- Two wheel arms of a small robot share one steel pivot bar. This part brakes the bar by friction, so the wheels don't bounce.
- Wanted: about 3 N m each, steady as the part wears. The bar turns 5.5 degrees each way.
- Datum: the chassis floor, under the bar's axis (mm).
- Bar: 12 diameter, ground, level, its axis 20 above the floor. It is slid in endwise at assembly.
- Spring: on an upright shoulder screw of 8 diameter, 18 behind the bar's axis. Its head is 80 above the floor. The spring is 13.5 across and presses down with 360 N at a length of 42.
- One M4 screw comes up through the floor, straight under the bar.
- Room along the bar: 36.5, between a frame post close behind the bar and a fork that carries the bar.
- Dry and dusty; no lubricant. Assume a friction of 0.25 on steel.
- 80 a year.

A spring-loaded clamp keeps its grip as it wears, where a tight bush would lose it. Nylon runs dry on ground steel, and printed PA12 can be clamp, hinge and foot in one piece.

The block is 24 mm wide along the bar and 38 mm high, which gives the spring its 42 mm. A 4 mm slit runs from the back into the bore. The 6 mm of nylon left in front of the bar is the hinge.

From the hinge's middle the spring acts at 27 mm and the bar at 9 mm, so the jaw presses with 3 x 360 = 1,080 N. Both halves rub: 2 x 0.25 x 1,080 x 6 mm = 3.24 N m. But the rub also turns the jaw about its hinge, with a lever of 0.25 x 6 = 1.5 mm. As the top of the bar turns forward, that eases the jaw: 3.24 x 9 / 10.5 = 2.8 N m. As it turns back, the jaw bites harder: 3.24 x 9 / 7.5 = 3.9 N m. The mean is 3.3 N m. The hinge then carries up to 1,080 x 9 / 7.5 - 360 = 936 N in tension over 6 x 24 mm, or 6.5 MPa, low enough to keep creep small.

The bore is reamed to 12 mm with a shim in the slit. The shoulder screw has 0.3 mm a side, so the jaw can follow. A 5 mm hole in the foot takes an M4 insert.

CAD program (FreeCAD, mm):

```python
"""Damper."""

import FreeCAD as App
import Part
from FreeCAD import Vector

FIT = 0.3  # a side, round the shoulder screw
PLATE = 6
FLOOR_Z = 36
FLOOR_TOP = FLOOR_Z + PLATE
PIVOT_Z = 62
BAR_D = 12
DAMPER_XS = (-26, 12)
DAMPER_W = 24
DAMPER_H = 38
DAMPER_SLIT = 4
DAMPER_SCREW_X = -18
SHOULDER_SCREW = (8, 80, 11)  # ISO 7379: shoulder, its length, length of the M6 thread
EDGE = 0.5  # lead-in chamfer


def disc(d, z0, z1, point=(0, 0)):
    """Feature: an upright cylinder."""
    return Part.makeCylinder(d / 2, z1 - z0, Vector(point[0], point[1], z0))


def block(xs, ys, zs):
    """Feature: a box between limits."""
    return Part.makeBox(xs[1] - xs[0], ys[1] - ys[0], zs[1] - zs[0], Vector(xs[0], ys[0], zs[0]))


def span(width, middle=0):
    return middle - width / 2, middle + width / 2


DAMPER_BORE = Vector(0, DAMPER_W / 2, PIVOT_Z - FLOOR_TOP)

part = block(DAMPER_XS, span(DAMPER_W), (0, DAMPER_H))
corner = Vector(DAMPER_XS[1], 0, DAMPER_H)
part = part.makeFillet(DAMPER_XS[1], [e for e in part.Edges if e.CenterOfMass.distanceToPoint(corner) < 1e-4])
part = part.cut(Part.makeCylinder(BAR_D / 2, DAMPER_W, DAMPER_BORE, Vector(0, -1, 0)))
part = part.makeChamfer(EDGE, [e for e in part.Edges if isinstance(e.Curve, Part.Circle) and e.isClosed()])
part = part.cut(block((DAMPER_XS[0], 0), span(DAMPER_W), span(DAMPER_SLIT, PIVOT_Z - FLOOR_TOP)))
part = part.cut(disc(SHOULDER_SCREW[0] + 2 * FIT, 0, DAMPER_H, (DAMPER_SCREW_X, 0)))
part = part.cut(disc(5, 0, 8))

result = part.removeSplitter()
Part.show(result)
```
